- Keeps the heat of a 296 × 176 mm heated plate from escaping at its back. Its heaters reach 70 °C in use; a cut-out opens at 85 °C.
- Datum: the heated plate's centre; x across, y along. Sizes in mm.
- It lies on two foil heaters, 70 W together, which cover x ±74 and y from 7 to 143 on either side of the middle.
- Standing out of the back: a cut-out 34 × 8 and 4 high at the centre, and temperature sensors Ø16, 2 high, at y ±76. All have leads.
- Read heads, Ø16, pass at y ±25. At y +25, injector tips also come in from up to 20 to the left.
- Hexagonal standoffs, 6 across flats, at x ±81, y ±141.
- Room behind: 20. Above the upper plate it falls to 11 under a motor 42 square at x 0, y +70, and to 14 under a sensor Ø8 at x -32, which reaches in from the front edge to y -132.
- One plate above the sample and one below, with the same layout: 1,600 a year.

A bare back would waste power. At about 10 W/m²K and 50 K over the room it loses 10 × 0.052 × 50 = 26 W of the 70 W. Foam 6 mm thick, at a usual 0.04 W/mK, brings 10 W/m²K down to 4, which is 8 W over the 0.041 m² that it covers. With 6 W from the bare rim and the openings, about 14 W is still lost. The foam leaves most of the 20 mm behind it free, but just under 5 mm below the motor, where the sensor's leads must lie flat.

The sheet is 150 × 288 mm. That covers both heaters with 1 mm over, and passes between the standoffs, so it needs no corner notches.

Openings leave room for what stands out of the back. Two 20 mm holes clear the sensors and a third clears one read head. A 36 × 20 mm opening takes the other head with the injector tips, and one of 38 × 12 the cut-out. The leads come out through the same openings. At least 9 mm of foam stays between neighbouring openings, so the sheet doesn't tear when it is handled.

The shape is flat with plain outlines, so a steel-rule die cuts it in one stroke. One pattern serves both heated plates.

The part in CadQuery (millimetres):

```python
"""Insulation."""

import cadquery as cq

FILTER_Y = -105
MONO_Y = -55
PARK_Y = (FILTER_Y + MONO_Y) / 2  # the heated plate's centre, midway between the read heads
HEAT_W = 176
HEAT_L = 296
FOAM_T = 6
HEAD_HOLES = [(0, FILTER_Y - PARK_Y), (0, MONO_Y - PARK_Y)]
ZONE_Y, CUT_OUT_PITCH, TIP_REACH = 76, 26, 20  # injector tips slant in from the left, beside the monochromators' head

tip_slot = (
    cq.Sketch()
    .push([(-8, HEAD_HOLES[1][1])])
    .rect(TIP_REACH + 16, 20)
    .reset()
    .vertices()
    .fillet(9)
)
cut_out = cq.Sketch().rect(CUT_OUT_PITCH + 12, 12).vertices().fillet(2)

foam = (
    cq.Workplane("XY")
    .rect(HEAT_W - 26, HEAT_L - 8)
    .extrude(FOAM_T)
    .edges("|Z")
    .fillet(5)
)
foam = (
    foam.cut(
        cq.Workplane("XY")
        .pushPoints([HEAD_HOLES[0], (0, ZONE_Y), (0, -ZONE_Y)])
        .circle(10)
        .extrude(FOAM_T)
    )
    .cut(cq.Workplane("XY").placeSketch(tip_slot).extrude(FOAM_T))
    .cut(cq.Workplane("XY").placeSketch(cut_out).extrude(FOAM_T))
)

result = foam
```
